The vertical axis of a plasma torch is driven by a NEMA 23 stepper standing over a ball screw, and this piece seats the motor on the top end of the lifter's aluminium channel, in line with the screw. From the screw's axis the channel's back wall spans y = 34 to 44 mm and 80 mm in width, with M4 threads in its end at x = −28, 0 and 28 and 4 mm dowel holes at x = ±14, all at y = 39; the motor has a 38.1 mm pilot, a 57 mm square flange 5 mm thick and four M4 screws, 12 mm long, put in from above on a 47.14 mm square. It weighs 1.1 kg and turns with up to 0.7 N m; a 20 mm coupling ends 1 mm below the channel's end, and 60 are needed a year.

Alignment decides this piece, not strength: 11 N of motor at 34 mm from the wall is next to nothing. It is milled from 10 mm 6061 plate in two set-ups. A plate this small suits a short mill, and 60 a year need no casting.

The pilot bore is 38.2 mm, 0.1 mm over the motor's spigot, with a 0.5 mm lead-in. It goes right through, which leaves the coupling open from above until the motor is on. Two 4 mm dowel holes fix the plate to the channel, so it returns to the same place after service, and three 4.5 mm holes take the screws that hold it down.

The motor's screws enter 7 mm, and the 10 mm plate is tapped through for them. In plan it is 86 × 74 mm, covering motor flange and channel wall. The fixing screws' heads stay 7 mm behind the motor.

The model, in CadQuery:

```python
"""Lifter head."""

import cadquery as cq

MOTOR_PILOT = 38.1
MOTOR_PITCH = 47.14
MOTOR_SEAT = MOTOR_PILOT + 0.1
LIFTER_BACK = 44
LIFTER_FRONT = -30
END_T = 10
BODY_FLOOR = 34
HEAD_W = 86
LEAD_IN = 0.5
DOWEL_D = 4
END_Y = (LIFTER_BACK + BODY_FLOOR) / 2
END_SCREWS = [(x, END_Y) for x in (-28, 0, 28)]
END_DOWELS = [(x, END_Y) for x in (-14, 14)]

head = (
    cq.Workplane("XY")
    .center(0, (LIFTER_BACK + LIFTER_FRONT) / 2)
    .rect(HEAD_W, LIFTER_BACK - LIFTER_FRONT)
    .extrude(END_T)
    .edges("|Z")
    .fillet(2)
)

# A bore with a lead-in.
head = (
    head.faces(">Z")
    .workplane(origin=(0, 0, 0))
    .cskHole(MOTOR_SEAT, MOTOR_SEAT + 2 * LEAD_IN, 90)
)

# Plain and tapped holes
head = (
    head.faces(">Z")
    .workplane(origin=(0, 0, 0))
    .pushPoints(END_SCREWS)
    .hole(4.5)
    .rarray(MOTOR_PITCH, MOTOR_PITCH, 2, 2)
    .hole(4)
    .pushPoints(END_DOWELS)
    .hole(DOWEL_D)
)

result = head
```
